This housing joins a packing robot's upper arm to its forearm and turns about the elbow axis, Z, between cheeks whose inner faces stand at z = ±64 mm. At z = −48 a reducer output drives it with up to 178 N m (60 mm across and 4 mm proud of an 86 mm case, 20 mm spigot, ten M6 threads on a 46 mm circle, 6 mm pin hole 16 mm off axis), and a 60 × 78 × 10 mm ball bearing supports it from z = 51 to 61. Along X, at y = −50, it carries the forearm's roll reducer (75 mm pilot, 95 mm flange with its back at x = 78, eight M4 on 86 mm) and, at y = 17.1, that reducer's 40 mm belt motor on a plate bearing at x = 40.8; the forearm begins at x = 88, cables pass from the bearing to the roll axis, and 1,500 are needed a year. A cap closes the back, at x = −48, on four M4 screws at y = −78 and 34, z = ±40; beside them go an M4 earth screw and, at y = −77, z = −12, an M8 bolt that meets a buffer on the upper arm when the joint is stretched too far. A 6 mm pin sets the zero of each joint: the elbow's in a hole at x = 20, y = −50 on the bearing side, the roll's in a notch at y = −50, z = −55 in the front face.

The elbow must hold two axes square to each other and still leave room inside for a motor, a belt and cables. I cast it in A356 round a sand core, with 6 mm walls and 8 mm webs under both reducers. Its hubs end at z = ±61, 3 mm clear of each cheek.

The spigot centres the drive, so its bore and the bearing seat are bored in one set-up through the bearing side. The seat is 77.96 mm, a press that allows for aluminium growing more than steel.

Ten M6 at 8.1 kN hold 10 × 8,100 × 0.023 × 0.15 = 279 N m by friction, against 178. On 11 mm hardened washers each presses 133 MPa on the web.

The back is open at x = −48 for the motor. The belt is out of reach from there, so a port with an M25 thread opens beside it. A bar cast across the hollow gives the cables a place to be tied.

The part in FreeCAD (millimetres):

```python
"""Elbow."""

import math
import FreeCAD as App
import Part
from FreeCAD import Vector


def tan(angle):
    return math.tan(math.radians(angle))


def polar(r, angle, about=(0, 0)):
    return about[0] + r * math.cos(math.radians(angle)), about[1] + r * math.sin(math.radians(angle))


def ring(d, count, first=0, about=(0, 0)):
    return [polar(d / 2, first + 360 * k / count, about) for k in range(count)]


def grid(xs, ys):
    return [(x, y) for x in xs for y in ys]


def oblong(x0, x1, y0, y1, r):
    """The corner circles of a rounded rectangle."""
    return [(x0 + r, y0 + r, r), (x1 - r, y0 + r, r), (x1 - r, y1 - r, r), (x0 + r, y1 - r, r)]


def flipped(points):
    """Points of the near side, as the far side sees them."""
    return [(x, -y) for x, y in points]


def moved(points, by):
    return [(x + by[0], y + by[1], *rest) for x, y, *rest in points]


def plane(origin, x_dir, z_dir):
    x, z = Vector(*x_dir), Vector(*z_dir)
    return App.Placement(Vector(*origin), App.Rotation(x, z.cross(x), z, "ZXY"))


ELBOW_OFFSET = 50
DRAFT = 1.5
STOCK = 3  # on the machined faces of castings
PRINT = 18  # length of core prints
LEAD_IN = 0.5
PITCH = {3: 0.5, 4: 0.7, 5: 0.8, 6: 1, 8: 1.25, 10: 1, 12: 1, 25: 1.5}  # from M10, the fine threads of unions, sockets and plugs
CLEAR = {3: 3.4, 4: 4.5, 5: 5.5, 6: 6.6, 8: 9, 10: 11}
NEAR, FAR = App.Placement(), plane((0, 0, 0), (1, 0, 0), (0, 0, -1))
TIP, ROOT = plane((0, 0, 0), (0, 1, 0), (1, 0, 0)), plane((0, 0, 0), (0, 1, 0), (-1, 0, 0))

# size 25: diameters and heights
GEAR_3_OUTPUT, GEAR_3_NOSE = (60, 4), (86, 28)
GEAR_3_OUTPUT_BOLTS, GEAR_3_DOWEL = (6, ring(46, 10, 18)), (6, (16, 0))
GEAR_3_SPIGOT = 20
# size 20, hollow
GEAR_4_FLANGE, GEAR_4_BACK = (95, 22), (75, 38)
GEAR_4_CASE_BOLTS = (4, ring(86, 8, 22.5))

BELT_4 = (231, 3 * 24, 3 * 40)  # its length, and those round its pulleys


def centres(length, a, b):
    """The distance between a belt's shafts."""
    free = (length - (a + b) / 2) / 2
    return round(free - ((b - a) / math.pi) ** 2 / (8 * free), 1)


PIVOT_3_OUTSIDE, PIVOT_3_NIP, PIVOT_3_WIDTH = 78, 0.04, 10
PLATE_4 = 4.76
HUB_HALF = 82
FORK_SEAT = 76
J3_OUTPUT = FORK_SEAT - GEAR_3_NOSE[1]
ELBOW = [(-53, -94, 49, 57, 4), (-25, -103, 66, 58, 4), (0, -107, 72, 58, 4), (30, -108, 66, 58, 3.8), (55, -108, 47, 58, 3.2),
         (72, -108, 20, 58, 2.4), (91, -107, 7, 57, 2)]
ELBOW_BACK = 48
ELBOW_NOSE = 86
ELBOW_HALF = 61
ELBOW_WALL = 6
ELBOW_WEB = 8
CAP_SCREWS = grid((-78, 34), (-40, 40))
J4_OUTPUT, MOTOR_4_FACE, PLATE_4_SCREWS = 100, 36, [(0, -26.5), (0, 26.5)]
J4_AT, MOTOR_4_AT = (-ELBOW_OFFSET, 0), (centres(*BELT_4) - ELBOW_OFFSET, 0)
ELBOW_RIB, ELBOW_RIB_HALF = [(-40, -95, 6), (-12, -87, 20), (24, -97, 6), (-10, -66, 6)], 34  # along its -Y side
ELBOW_LUG, ELBOW_EARTH = oblong(62, 84, -38, -11, 3), (-35, 46)
BELT_PORT_ANGLE, SERVICE_M = 32, 25  # the J4 belt is guided onto its pulley, seen and plucked through a plugged port
BELT_PORT = plane((59, 39, 0), (*polar(1, BELT_PORT_ANGLE + 90), 0), (*polar(1, BELT_PORT_ANGLE), 0))
STRIKER_AT = (-77, 12)
ORIGIN_PIN = 6
ORIGIN = {"J3": (20, -50), "J4": (0, -55)}
TIE_BAR = 10
TIE_FINGER = 7
ELBOW_BAR = (-22, -59, 0)


def tangents(circles):
    """For circles (x, y, r) listed anticlockwise: each circle, the next, the way their tangent faces and the arc before it."""
    pairs = list(zip(circles, circles[1:] + circles[:1]))
    turns = [math.degrees(math.atan2(yb - ya, xb - xa) - math.acos((ra - rb) / math.hypot(xb - xa, yb - ya)))
             for (xa, ya, ra), (xb, yb, rb) in pairs]
    return [((xa, ya), ra, (xb, yb), rb, turns[k], (turns[k] - turns[k - 1]) % 360)
            for k, ((xa, ya, ra), (xb, yb, rb)) in enumerate(pairs)]


def hull(circles, z, grow=0):
    """The face that a band round the circles encloses."""
    edges = []
    for a, ra, b, rb, turn, sweep in tangents(circles):
        arc = [Vector(*polar(ra + grow, turn - sweep * f, a), z) for f in (1, 0.5, 0)]
        edges.append(Part.Arc(*arc).toShape())
        edges.append(Part.LineSegment(arc[-1], Vector(*polar(rb + grow, turn, b), z)).toShape())
    return Part.Face(Part.Wire(edges))


def polygon(points):
    points = [Vector(*p) for p in points]
    return Part.Face(Part.makePolygon(points + points[:1]))


def stepped(circles, levels):
    """The solid through a hull's levels (z, grow): planes and cones."""
    faces = [hull(circles, z, grow) for z, grow in (levels[0], levels[-1])]
    for a, ra, b, rb, turn, sweep in tangents(circles):
        for band in zip(levels, levels[1:]):
            start, end, across = ([Vector(*polar(r + grow, t, c), z) for z, grow in band]
                                  for c, r, t in ((a, ra, turn - sweep), (a, ra, turn), (b, rb, turn)))
            faces.append(Part.makeLine(*start).revolve(Vector(*a, 0), Vector(0, 0, 1), sweep))
            faces.append(polygon(end + across[::-1]))
    return Part.Solid(Part.Shell(faces))


def prism(circles, z0, z1, side=NEAR, taper=0):
    """Extrudes a hull from z0 to z1 on a side."""
    return stepped(circles, [(z0, 0), (z1, -abs(z1 - z0) * tan(taper))]).transformed(side.toMatrix())


def drafted(circles, half):
    """Extrudes a hull to both sides of the parting with draft; the circles hold at the two faces."""
    return stepped(circles, [(-half, 0), (0, half * tan(DRAFT)), (half, 0)])


def spun(profile):
    """The solid that a profile of (radius, z) sweeps about Z."""
    return polygon([(-r, 0, z) for r, z in profile]).revolve(Vector(0, 0, 0), Vector(0, 0, 1), 360)


def turned(profile, side=NEAR, at=((0, 0),)):
    """Revolves a profile of (radius, z) at each point of a side."""
    solid = spun(profile)
    return [solid.translated(Vector(*p, 0)).transformed(side.toMatrix()) for p in at]


def rod(d, z0, z1, side=NEAR, at=((0, 0),), taper=0):
    return turned([(0, z0), (d / 2, z0), (d / 2 - abs(z1 - z0) * tan(taper), z1), (0, z1)], side, at)


def spline(points, start, end):
    """The cubic through points at parameters 0, 1, 2 and so on, with the derivatives at its ends."""
    first, last = points[0] + start / 3, points[-1] - end / 3
    right = [p * 6 for p in points[1:-1]]
    right[0] = right[0] - first * 1.5
    right[-1] = right[-1] - last * 1.5
    pivots = [3.5] + [4.0] * (len(right) - 2) + [3.5]
    for k in range(1, len(right)):
        right[k] = right[k] - right[k - 1] / pivots[k - 1]
        pivots[k] -= 1 / pivots[k - 1]
    inner = [right[-1] / pivots[-1]]
    for k in reversed(range(len(right) - 1)):
        inner = [(right[k] - inner[0]) / pivots[k], *inner]
    curve = Part.BSplineCurve()
    curve.buildFromPolesMultsKnots([points[0], first, *inner, last, points[-1]], [4] + [1] * len(right) + [4],
                                   [float(k) for k in range(len(points))], False, 3)
    return curve.toShape()


def section(x, y0, y1, half, n):
    """A limb's outline across X. n: 2 an ellipse, 6 nearly square. Both halves lean in from the parting."""
    y, wide, lean, edges = (y0 + y1) / 2, (y1 - y0) / 2, half * tan(DRAFT), []
    turns = [k * math.pi / 400 for k in range(401)]
    rise = [math.sin(t) ** (2 / n) if 0 < k < 400 else 0 for k, t in enumerate(turns)]
    for high in (half, -half):
        fine = [Vector(x, y + (wide - lean * r) * math.copysign(abs(math.cos(t)) ** (2 / n), math.cos(t)), high * r)
                for t, r in zip(turns, rise)]
        run = [0]
        for a, b in zip(fine, fine[1:]):
            run.append(run[-1] + (b - a).Length)
        points = [fine[0]]
        for k in range(1, 12):
            s = run[-1] * k / 12
            i = max(j for j, length in enumerate(run) if length <= s)
            points.append(fine[i] + (fine[i + 1] - fine[i]) * ((s - run[i]) / (run[i + 1] - run[i])))
        points.append(fine[-1])
        ways = [Vector(0, -lean, way * high).normalize() * (run[-1] / 12) for way in (1, -1)]
        edges.append(spline(points, *ways))
    return Part.Wire(edges)


def even(rows, count):
    """Rows at even steps, on curves that pass through the given ones without overshooting."""
    steps = [math.hypot(b[0] - a[0], max(abs(v - u) for u, v in zip(a[1:4], b[1:4]))) for a, b in zip(rows, rows[1:])]
    rates = [[(v - u) / h for u, v in zip(a, b)] for a, b, h in zip(rows, rows[1:], steps)]
    slopes = [rates[0], *([2 * p * q / (p + q) if p * q > 0 else 0 for p, q in zip(a, b)] for a, b in zip(rates, rates[1:])), rates[-1]]
    out = []
    for i in range(count):
        s, k = i * sum(steps) / (count - 1), 0
        while k < len(steps) - 1 and s > steps[k]:
            s, k = s - steps[k], k + 1
        t, h = s / steps[k], steps[k]
        out.append([(1 + 2 * t) * (1 - t) ** 2 * a + t * (1 - t) ** 2 * h * p + t * t * (3 - 2 * t) * b + t * t * (t - 1) * h * q
                    for a, b, p, q in zip(rows[k], rows[k + 1], slopes[k], slopes[k + 1])])
    return out


def limb(rows, wall=0, count=14):
    """A smooth solid along X through rows; with a wall, the room inside it."""
    sections = [section(x, y0 + wall, y1 - wall, half - wall, n) for x, y0, y1, half, n in even(rows, count)]
    return Part.makeLoft(sections, True, False, False, 8)


def elbow_body():
    body = limb(ELBOW).common(drafted(oblong(-ELBOW_BACK - 1.8, ELBOW_NOSE + 1.8, -150, 150, 5), 70))
    for side, d, stock in ((NEAR, 93, 0), (FAR, 102, 2)):
        body = body.fuse(rod(d, 25, ELBOW_HALF + stock, side, taper=DRAFT))
    body = body.fuse(drafted(ELBOW_RIB, ELBOW_RIB_HALF))
    return body.fuse(prism(ELBOW_LUG, 25, ELBOW_HALF - 1, taper=DRAFT))


CENTRE = ((0, 0),)


def flat(floor, x0, x1, y0, y1):
    return [Part.makeBox(x1 - x0, y1 - y0, 12, Vector(x0, y0, floor))]


def seat(d, top, floor, at=CENTRE):
    return rod(d, floor, top + 1, at=at)


def fit(d, top, floor, at=CENTRE):
    """H7, but the bearing seat is 78 P7, drawn at its middle; with a lead-in"""
    r = d / 2
    return turned([(0, floor), (r, floor), (r, top - LEAD_IN), (r + LEAD_IN + 0.2, top + 0.2), (0, top + 0.2)], at=at)


def pocket(top, floor, circles):
    return [prism(circles, floor, top + 1)]


def tap_drill(m, floor):
    """The core drill, and where its full diameter ends."""
    return round(m - PITCH[m] + 0.01, 1), floor - 2.5 * PITCH[m]


def taps(m, top, floor, at, through=False):
    if through:
        return seat(m, top, floor, at)
    core, end = tap_drill(m, floor)
    return turned([(0, end - core / 2 * tan(20)), (core / 2, end), (core / 2, floor), (m / 2, floor), (m / 2, top + 1), (0, top + 1)], at=at)


def slot(a, b, width):
    return [(*a, width / 2), (*b, width / 2)]


def origin_notch(top, floor, spot, about=(0, 0)):
    return pocket(top, floor, moved(slot(spot, [v * (1 + 10 / math.hypot(*spot)) for v in spot], ORIGIN_PIN), about))


def tie_bar(spot):
    """Leaves a bar across a core, with a finger that the harness is tied to."""
    x, y, z = spot
    return [*rod(TIE_BAR, -HUB_HALF, HUB_HALF, at=[(x - 12, y - 2.5)]),
            *turned([(0, x - 12), (TIE_FINGER / 2, x - 12), (TIE_FINGER / 2, x + 4), (4.5, x + 6), (4.5, x + 9), (0, x + 10)], TIP, [(y, z)])]


J4_SEAT, MOTOR_4_POSTS = J4_OUTPUT - GEAR_4_FLANGE[1], moved(PLATE_4_SCREWS, MOTOR_4_AT)
ELBOW_CUTS = [
    (ROOT, [flat(ELBOW_BACK, -106, 58, -62, 62),  # cap face
            seat(22, 1 - MOTOR_4_FACE, -MOTOR_4_FACE - PLATE_4, MOTOR_4_POSTS),  # motor posts
            taps(4, ELBOW_BACK, ELBOW_BACK - 10, [*CAP_SCREWS, ELBOW_EARTH]),  # cap and earth screws
            taps(8, ELBOW_BACK, ELBOW_BACK - 16.5, [STRIKER_AT], True)]),  # J3 striker
    (TIP, [flat(ELBOW_NOSE, -112, 16, -62, 62),  # nose
           seat(GEAR_4_FLANGE[0] + 2, ELBOW_NOSE, J4_SEAT, [J4_AT]),  # reducer seat
           fit(GEAR_4_BACK[0], J4_SEAT, J4_SEAT - ELBOW_WEB - 1, [J4_AT]),  # reducer pilot
           taps(GEAR_4_CASE_BOLTS[0], J4_SEAT, J4_SEAT - ELBOW_WEB - 0.5, moved(GEAR_4_CASE_BOLTS[1], J4_AT), True),  # reducer
           origin_notch(ELBOW_NOSE, ELBOW_NOSE - 7, ORIGIN["J4"], J4_AT)]),
    (FAR, [flat(ELBOW_HALF, -53, 53, -53, 53),  # datum face
           seat(GEAR_3_NOSE[0] + 4, ELBOW_HALF, J3_OUTPUT + 3),  # reducer pocket
           seat(GEAR_3_OUTPUT[0] + 1, J3_OUTPUT + 3, J3_OUTPUT),  # output face
           seat(CLEAR[GEAR_3_OUTPUT_BOLTS[0]], J3_OUTPUT, J3_OUTPUT - ELBOW_WEB - 4, GEAR_3_OUTPUT_BOLTS[1]),  # output bolts
           seat(GEAR_3_DOWEL[0], J3_OUTPUT, J3_OUTPUT - ELBOW_WEB - 4, flipped([GEAR_3_DOWEL[1]]))]),  # dowel
    (NEAR, [fit(PIVOT_3_OUTSIDE - PIVOT_3_NIP, ELBOW_HALF, ELBOW_HALF - PIVOT_3_WIDTH),  # bearing seat
            seat(60, ELBOW_WEB - J3_OUTPUT + STOCK, ELBOW_WEB - J3_OUTPUT),  # bolt face
            fit(GEAR_3_SPIGOT, ELBOW_WEB - J3_OUTPUT, -J3_OUTPUT - 1),  # spigot bore
            seat(ORIGIN_PIN, ELBOW_HALF - 3, ELBOW_HALF - 11, [ORIGIN["J3"]])]),  # origin pin
    (BELT_PORT, [seat(SERVICE_M + 4, 4, 0),  # service plug face
                 taps(SERVICE_M, 0, -7, CENTRE, True)])]  # service plug
ELBOW_JIG = [(ROOT, [taps(4, -MOTOR_4_FACE - PLATE_4, -MOTOR_4_FACE - 13, MOTOR_4_POSTS)])]  # motor plate


def elbow_core():
    """The elbow's hollow"""
    bore, rim = GEAR_4_BACK[0] / 2 - STOCK, GEAR_4_FLANGE[0] / 2 - 2
    core = limb([(-ELBOW_BACK - 28, -88, 40, 55, 4), *ELBOW[:4], *((x, back, front - 6, *rest) for x, back, front, *rest in ELBOW[4:])], ELBOW_WALL)
    end = J4_SEAT - ELBOW_WEB
    core = core.common(Part.makeBox(end + 100, 400, 200, Vector(-100, -200, -100)))
    for tools in (
        rod(GEAR_3_NOSE[0] + 15, J3_OUTPUT - ELBOW_WEB + 1, 70, FAR),
        rod(58, J3_OUTPUT - ELBOW_WEB - 2, 70, FAR),
        [prism([(0, 0, PIVOT_3_OUTSIDE / 2 + 6.5), (*ORIGIN["J3"], 7)], ELBOW_HALF - PIVOT_3_WIDTH - 4, 70)],
        rod(17, ELBOW_BACK - 16, ELBOW_BACK + 2, ROOT, [*CAP_SCREWS, ELBOW_EARTH]),
        [prism([(*STRIKER_AT, 13), (STRIKER_AT[0] - 18, STRIKER_AT[1], 15)], ELBOW_BACK - 16, ELBOW_BACK + 2, ROOT)],
        rod(SERVICE_M + 8, -6, 3, BELT_PORT),
        rod(14, MOTOR_4_FACE, 80, TIP, MOTOR_4_POSTS),
        tie_bar(ELBOW_BAR),
    ):
        core = core.cut(tools)
    core = core.fuse(turned([(0, 60), (bore, 60), (bore, J4_SEAT + STOCK), (rim, J4_SEAT + STOCK), (rim, ELBOW_NOSE + PRINT),
                             (0, ELBOW_NOSE + PRINT + 5)], TIP, [J4_AT]))
    return core.fuse(rod(PIVOT_3_OUTSIDE - 2 * STOCK, 40, ELBOW_HALF + PRINT, taper=DRAFT))


body = elbow_body()
core = elbow_core()
cuts = ELBOW_CUTS + ELBOW_JIG

piece = body.cut(core)
for side, features in cuts:
    for tools in features:
        piece = piece.cut([tool.transformed(side.toMatrix()) for tool in tools])

result = piece.removeSplitter()
Part.show(result)
```
